Two guide rods and two motors of a board conveyor need a common support at its rear end. It stands on the bed's milled table, its front face 646 mm behind the front rail's face. With x from the module's middle and heights from the table, the 16 mm rods end in it at x ±135.5, height 50. Both motors are NEMA 17, with a 22 mm pilot and M3 threads 31 apart, and sit on its back. One, at x 130.5, height 130, turns an 8 mm hexagon shaft with 0.65 N m. The other, at x 100.5, height 50, turns a 10 mm lead screw that pushes and pulls with up to 350 N. The moving rail's nut comes right up to the front face. Nozzles sweep past at height 187, and the next module begins 162.5 from the middle. We need 600 a year, indoors.

An L section does this job, so I saw it from a 6063-T6 extrusion, 311 long, and drill it. The upright is 12 thick and 170 high, which covers the upper motor's flange. The foot, 10 thick, points back, since the moving rail needs the front. Pushed rearward, the plate tips about the foot's rear edge, 14 behind its screws: 350 x 50 / 14 = 1,250 N, shared by two M6. These stand 60 from the middle, beside the lower motor, whose flank is at 100.5 - 21 = 79.5, so a key reaches them. The rods are pressed into bores of 15.96. The motors centre in 22 mm holes, through which shaft and screw pass, and two M3 hold each.

CAD program (build123d, mm):

```python
"""Narrow end plate."""

from typing import NamedTuple
from build123d import *

UP = (0, 0, 1)
DOWN = (0, 0, -1)
FRONT = (0, -1, 0)
BACK = (0, 1, 0)
RIGHT = (1, 0, 0)
SIDES = (-1, 1)
CUT = Mode.SUBTRACT


class Bolting(NamedTuple):
    """Like screws that point one way: thread, length, the thickness that they clamp, and the seats of their heads."""

    d: int
    length: int
    grip: float
    way: tuple
    seats: list
    head: str = "Cap"

    def at(self, *places):
        way = (places[0] * Pos(self.way)).position - places[0].position
        return self._replace(way=tuple(round(v, 6) for v in way), seats=[tuple((p * Pos(s)).position) for p in places for s in self.seats])


NARROW = 325
MODULE_GAP = 5
FRAME_INSET = 4.5
CLEARANCE = {3: 3.4, 4: 4.5, 5: 5.5, 6: 6.6, 8: 9, 12: 13.5}
HEADS = {"Cap": {3: (5.5, 3, 2.5), 4: (7, 4, 3), 5: (8.5, 5, 4), 6: (10, 6, 5), 8: (13, 8, 6), 12: (18, 12, 10)},
         "Button": {3: (5.7, 1.65, 2), 4: (7.6, 2.2, 2.5), 5: (9.5, 2.75, 3), 6: (10.5, 3.3, 4)}}
TABLE_Z = 740
BOARD_Z = 900
BELT_Z = BOARD_Z - TABLE_Z
BELT_T = 2
PULLEY_D, IDLER_D = 56, 20  # the large pulleys keep their shaft clear of parts that hang 25 under the board
BELT_OVERHANG = 5
PULLEY_Z, IDLER_Z = (BELT_Z - BELT_T - d / 2 for d in (PULLEY_D, IDLER_D))
RAIL_T = 12
FOOT_T = 10
END_PLATE_Y = 646
ROD_D = 16
ROD_Z = 50


def skin_half(size):
    return (size - MODULE_GAP) / 2


def frame_half(size):
    return skin_half(size) - FRAME_INSET


def both(half, middle=0):
    return middle - half, middle + half


def along(point, way, distance):
    return tuple(Vector(point) + Vector(way) * distance)


def facing(point, way):
    return Plane(point, z_dir=way).location


def outline(*corners):
    """A closed sketch through (u, v) or (u, v, corner radius)."""
    with BuildSketch(mode=Mode.PRIVATE) as sketch:
        Polygon(*[c[:2] for c in corners], align=None)
        for u, v, radius in (c for c in corners if len(c) > 2 and c[2]):
            fillet(sketch.vertices().sort_by_distance((u, v, 0))[0], radius)
    return sketch.sketch


def prism(axis, span, *sketches, mode=Mode.ADD):
    """Extrudes sketches over a span of an axis. Their (u, v) are (y, z) for X, (x, z) for Y and (x, y) for Z."""
    plane, way = {"X": (Plane.YZ, RIGHT), "Y": (Plane.XZ, BACK), "Z": (Plane.XY, UP)}[axis]
    start = Pos(Vector(way) * min(span)) * plane.location
    extrude([start * face for sketch in sketches for face in sketch.faces()], abs(span[1] - span[0]), dir=way, mode=mode)


def rod(starts, way, d, length, mode=Mode.ADD):
    with Locations(*[facing(start, way) for start in starts]):
        Cylinder(d / 2, length, align=(Align.CENTER, Align.CENTER, Align.MIN), mode=mode)


def drill(starts, way, d, depth):
    rod(starts, way, d, depth, CUT)


def clear(*boltings, sink=0):
    """Clearance holes, with counterbores of depth sink."""
    for b in boltings:
        drill(b.seats, b.way, CLEARANCE[b.d], b.grip)
        if sink:
            drill([along(s, b.way, -sink) for s in b.seats], b.way, HEADS[b.head][b.d][0] + 1, sink)


END_PLATE_BOLTS = Bolting(6, 20, FOOT_T, DOWN, [(side * 60, END_PLATE_Y + 28, FOOT_T) for side in SIDES])
STEPPER_BOLTS = Bolting(3, 16, RAIL_T, BACK, [(-15.5, -RAIL_T, side * 15.5) for side in SIDES])
STEPPER_PILOT = 22


def pulley_x(size, d=PULLEY_D):
    return frame_half(size) + BELT_OVERHANG - BELT_T - d / 2


def lead_x(size):
    return frame_half(size) - 55


def rod_places(size):
    return [(side * (frame_half(size) - 20), ROD_Z) for side in SIDES]


def stepper_places(size):
    return [Pos(pulley_x(size), END_PLATE_Y + RAIL_T, PULLEY_Z), Pos(lead_x(size), END_PLATE_Y + RAIL_T, ROD_Z)]


def end_plate_section():
    y, back = END_PLATE_Y, END_PLATE_Y + RAIL_T
    return outline((y, 0), (y + 42, 0), (y + 42, FOOT_T), (back, FOOT_T, 4), (back, 170), (y, 170))


size = NARROW

with BuildPart() as part:
    prism("X", both(frame_half(size)), end_plate_section())
    drill([place.position for place in stepper_places(size)], FRONT, STEPPER_PILOT, RAIL_T)
    drill([(x, END_PLATE_Y, z) for x, z in rod_places(size)], BACK, ROD_D - 0.04, RAIL_T)
    clear(END_PLATE_BOLTS, STEPPER_BOLTS.at(*stepper_places(size)))

result = part.part
```
